- The piece of a robot gripper that touches the work: it presses outward on the inner rim of a thin plastic moulding.
- The moulding is about 70 °C and must not be scratched.
- Datum: centre of the cylinder's end plate, z outward, y up.
- End plate: 56 (x) by 22 mm (y), M4 threads 8 deep at x ±24, y ±7, and 3 mm dowels at x ±11.5, y 0, standing out 4 mm. Screw heads are 7 mm across and 4 high.
- The rim comes down from +y and should be met near the end plate's upper edge. It must stay at least 15 mm from the end plate's face.
- Loads: 68 N along z, and 4.2 N along y from the moulding's weight.
- 160 a year; no money for moulds.

Phenolic laminate stands the heat, is kinder to the rim than bare metal and mills from sheet without a mould. It is cut dry, with extraction for the dust.

The shape is a flange that copies the end plate, 6 mm thick, with a nose along its upper edge reaching 20 mm out. The nose is 33 mm wide and 10 thick. With 0.5 mm chamfers its face is 32 × 9 mm, so the push is 0.24 MPa. The weight's 4.2 N bends the root by only 4.2 × 14 = 59 N mm.

Width is limited by the screws: the heads begin 20.5 mm from the middle, and the nose with its 2 mm root radii ends at 18.5. The dowel holes come in from the back, flat-bottomed and 4.5 mm deep, which leaves 1.5 mm of flange in front of them.

Back, outline and holes are cut first; then the flange is gripped and the nose is cut.

CAD program (build123d, mm):

```python
"""Jaw. A flange with a nose along its upper edge; z = 0 lies on the cylinder's end plate, +Y is up."""

from build123d import *

M4 = (4, 0.7, 3.3, 4.5, 7, 4, 3)
LEAD_IN = 0.3
SLIP = 0.05  # play of a sliding fit. A dowel is shut in between two blind holes: H7/m6 in one piece, sliding in the one that comes off
MOUNT_Y = 11.5
PIN_D = 3
END_PLATE_W = 56
END_PLATE_H = 22
JAW_HOLES = (48, 14)
JAW_FLANGE_T, JAW_L, NOSE_W, NOSE_T = 6, 20, 33, 10
NOSE_ROOT_R, NOSE_CHAMFER = 2, 0.5
JAW_PIN_DEPTH = 4.5
SIDES = (-1, 1)

with BuildPart() as jaw:
    with BuildSketch():
        Rectangle(END_PLATE_W, END_PLATE_H)
    extrude(amount=JAW_FLANGE_T)
    with BuildSketch(Plane.XZ.offset(-END_PLATE_H / 2)) as plan:
        for width, length in ((END_PLATE_W, JAW_FLANGE_T), (NOSE_W, JAW_L)):
            Rectangle(width, length, align=(Align.CENTER, Align.MIN))
        fillet(plan.vertices().group_by(Axis.Y)[1].sort_by(Axis.X)[1:3], NOSE_ROOT_R)
    extrude(amount=NOSE_T)
    chamfer(jaw.edges().group_by(Axis.Z)[-1], NOSE_CHAMFER)
    with GridLocations(*JAW_HOLES, 2, 2):
        Hole(M4[3] / 2)  # end plate pattern of the MGP12 cylinder
    with Locations(*[Location((side * MOUNT_Y, 0, 0), (180, 0, 0)) for side in SIDES]):
        CounterSinkHole((PIN_D + SLIP) / 2, PIN_D / 2 + LEAD_IN, JAW_PIN_DEPTH, 90)

result = jaw.part
```
